We need a plate for the type code and port diagram on top of a small hydraulic valve. It lies on a flat iron face, 65 x 43 mm with edges rounded to 1 mm. Take the centre of that face as datum, x along the 65.

Four pockets for mounting-screw heads break the face and must stay open to a hex key. Each is 12.5 wide, with a round inner end centred at (-20.25, ±15.5) or (20.25, ±16.25), and runs out to the nearer long side. Two M3 pan-head screws hold the plate, at (9.5, -15.5) and (-9.5, 15.5).

It carries no load, but sees oil mist and wiping. 60,000 a year.

The pockets leave a cross of flat face, so the plate is a cross: 46 x 41.5 mm overall, with arms 18 and 27 wide. The wider arm's ends run 0.25 mm onto the rounded edges, where the face has dropped only 0.03 mm. The nearest pocket edges are at x = 14 and y = 9.25. The arms stop at 13.5 and 9, which clears them by 0.5 and 0.25 mm. The inner corners have a 6.5 radius, so they follow the 6.25 radius of the pocket ends and add some printing area.

It is pierced and blanked from 0.5 mm aluminium 5052-H32, then painted. The screw holes are 3.4 mm, which gives the M3 screws 0.2 mm all round. The outer corners are rounded to 2 mm so they don't catch a cloth.

The model, in build123d:

```python
"""Nameplate."""

from build123d import *

PLATE_L, PLATE_W, PLATE_T, PLATE_ARM_X, PLATE_ARM_Y = 46, 41.5, 0.5, 13.5, 9
PLATE_CORNER_R, PLATE_NOTCH_R = 2, 6.5
PLATE_SCREWS = [(9.5, -15.5), (-9.5, 15.5)]
M3_CLEAR = 3.4
CUT = Mode.SUBTRACT

with BuildPart() as plate:
    with BuildSketch() as cross:
        Rectangle(PLATE_L, 2 * PLATE_ARM_Y)
        Rectangle(2 * PLATE_ARM_X, PLATE_W)
        corners = cross.vertices().sort_by_distance((0, 0, 0))
        fillet(corners[:4], PLATE_NOTCH_R)
        fillet(cross.vertices().sort_by_distance((0, 0, 0))[-8:], PLATE_CORNER_R)
        with Locations(*PLATE_SCREWS):
            Circle(M3_CLEAR / 2, mode=CUT)
    extrude(amount=PLATE_T)

result = plate.part
```
